A cabinet door shuts flush with the wall round it. This part lies behind the wall's opening, carries the door's seal and gives the latch something to pull on. Coordinates run from the door's lower hinge-side corner; depths are from the wall's outer face.

- Door outline: (0, 0), (660, 0), (660, 678), (361, 843), (0, 843). Its folded edge reaches 20 deep.
- The wall is 1.5 thick, and its opening is 3 larger than the door all round. It is limp there and needs stiffening.
- The seal is a self-adhesive foam strip, 10 wide and 6 thick, to be squeezed to 4.
- The latch turns about (613, 448). Its nose reaches 46 and pulls against a face 25.5 deep.
- Gear is fitted through the door, so keep the way in wide.
- Dust and dripping water outside. 200 a year.

I make it a shallow pan with its middle cut out: 1.5 mm DC01, laser-cut, with five edges folded toward the wall and the corners welded shut and ground. A flat ring wouldn't do: the seal's seat lies 22.5 behind the back of the wall. The folded edges hold it there, close the way round the seal, and stiffen the opening.

The edges reach the back of the wall at 1.5 deep, and their inner faces are in line with its opening, 3 from the door. The pan's floor is at 24, which is the door's 20 plus the 4 left for the squeezed seal. Its rear face is then at 25.5, where the latch pulls.

The cut-out lies 12 inside the door's outline. That leaves a land of 15, of which the bend's inner radius takes 1.5. The 10 wide strip goes on the flat right beside the bend, where the door's edge meets it. The latch's nose reaches to 659 and the cut-out ends at 648, so it catches by 11. The cut-out's corners have a radius of 6.

The part in CadQuery (millimetres):

```python
"""Door rebate. Welded behind the wall, which it stiffens; it carries the seal, and the latch catches behind it.
The door's lower hinge-side corner, on the wall's outer face, is at (-195, 155, 162) here. Depth runs along +X, the door's width along +Y and its height along +Z."""

import math
import cadquery as cq

SHEET, ROOF_Z, CABINET_W = 1.5, 1037, 390
SLOPE_Y = 525
SLOPE = 29
DOOR_Y = (155, 815)
DOOR_Z = (162, 1005)
DOOR_GAP = 3
DOOR_DEPTH = 20
DOOR_LAP = 12
SEAL_GAP = 4
X = cq.Vector(1, 0, 0)
HALF = CABINET_W / 2

TAN, COS = math.tan(math.radians(SLOPE)), math.cos(math.radians(SLOPE))


def under_slope(y, below=SHEET):
    return ROOF_Z - below / COS - (y - SLOPE_Y) * TAN


def side_outline(ys, low, below):
    """An outline seen from +x, whose top runs that far below the cabinet's level roof and its sloping top."""
    return [(ys[0], low), (ys[1], low), (ys[1], under_slope(ys[1], below)), (SLOPE_Y - below * (1 / COS - 1) / TAN - 0.6, ROOF_Z - below), (ys[0], ROOF_Z - below)]


def door_outline(inset=0):
    return side_outline((DOOR_Y[0] + inset, DOOR_Y[1] - inset), DOOR_Z[0] + inset, ROOF_Z - DOOR_Z[1] + inset)


REBATE_FLOOR = DOOR_DEPTH + SEAL_GAP  # from the cabinet's side


def pan(inset, t, face, rim):
    """A sheet of the door's outline with all five edges folded towards -x; face and rim are depths from the cabinet's side. Its corners are welded shut and ground"""
    outline = door_outline(inset + 3 * t)
    piece = cq.Workplane("YZ", origin=(face - t - HALF, 0, 0)).polyline(outline).close().extrude(t)

    corners = [cq.Vector(face - t / 2 - HALF, y, z) for y, z in outline]
    edges = [b - a for a, b in zip(corners, corners[1:] + corners[:1])]
    high = face - rim - t / 2
    for corner, before, edge, after in zip(corners, edges[-1:] + edges, edges, edges[1:] + edges[:1]):
        section = cq.Workplane(cq.Plane(corner, edge.normalized().cross(X), edge.normalized()))
        fold = (
            section.moveTo(-1, -t / 2)
            .lineTo(t, -t / 2)
            .tangentArcPoint((3 * t, 1.5 * t), relative=False)
            .lineTo(3 * t, high)
            .lineTo(2 * t, high)
            .lineTo(2 * t, 1.5 * t)
            .tangentArcPoint((t, t / 2), relative=False)
            .lineTo(-1, t / 2)
            .close()
            .extrude(edge.Length)
        )
        ears = [2 * t * math.tan(edge.getAngle(other) / 2) - 0.25 for other in (before, after)]  # beyond the bend, the edges reach into the corners
        flange = (
            section.workplane(offset=-ears[0])
            .moveTo(2 * t, 2 * t)
            .rect(t, high - 2 * t, centered=False)
            .extrude(edge.Length + sum(ears))
        )
        piece = piece.union(fold).union(flange)
    return piece


opening = (
    cq.Workplane("YZ", origin=(REBATE_FLOOR - HALF, 0, 0))
    .polyline(door_outline(DOOR_LAP))
    .close()
    .extrude(SHEET)
    .edges("|X")
    .fillet(6)
)

rebate = pan(-DOOR_GAP - SHEET, SHEET, REBATE_FLOOR + SHEET, SHEET).cut(opening)

result = rebate
```
